A small air cylinder lowers a plate that presses wires onto a plug. A rod beside the cylinder keeps the plate from turning, and this part guides that rod.

- The rod is stainless steel, 5.95 in diameter, and moves 12 up and down, about 400 times an hour.
- The fixed plate above is 8 thick, with a 10 mm hole that has a small lead-in from below. Two M3 screws in its edges reach the hole at mid-thickness.
- The moving plate's top rises to 27 below the fixed plate's underside. The rod's 12 mm head comes down to 1.5 above the fixed plate's top face.
- The cylinder gives 86 N, and the wires push back 32 from its axis. At worst the guide takes that whole moment, 2.75 N m.
- No regular oiling. 200 a year.

The moment sets the length. In the 8 mm plate alone the rod would rock, so the bush hangs 15 below it and guides over 22.8 in all. That still leaves 12 to the rising plate. Peak pressure is then 6 x 2750 / (6 x 22.8²) = 5.3 MPa, which free-cutting brass takes against a steel rod without regular oil.

It is turned in one chucking, so bore and seat run true. The 6.0 bore gives the rod 0.05 of play below the plate. Inside the aluminium plate the press fit closes the bore by about 0.02, which leaves 0.03, so the rod still slides. The seat is 10.04 for a press fit in the 10 mm hole and tapers over its last 0.8 to start straight. A 14 mm body forms the shoulder that sets the depth. The top ends 0.2 below the plate's face, so nothing stands up under the rod's head. The two edge screws bear on the seat and back up the press fit.

The part in CadQuery (millimetres):

```python
"""Guide bush."""

import cadquery as cq

LEAD_IN = 0.5
PORTAL_T = 8
GUIDE_D = 6
BUSH_D = 10


def turned(profile):
    """Revolves corners (diameter, z) about z."""
    points = [(d / 2, z) for d, z in profile]
    return cq.Workplane("XZ").polyline(points).close().revolve(360, (0, 0), (0, 1))


body_d, length, seat_d = 14, 15, BUSH_D + 0.04
result = turned(
    [
        (GUIDE_D, -length),
        (body_d - 2 * LEAD_IN, -length),
        (body_d, LEAD_IN - length),
        (body_d, 0),
        (seat_d, 0),
        (seat_d, PORTAL_T - 1),
        (seat_d - 0.6, PORTAL_T - 0.2),
        (GUIDE_D, PORTAL_T - 0.2),
    ]
)
```
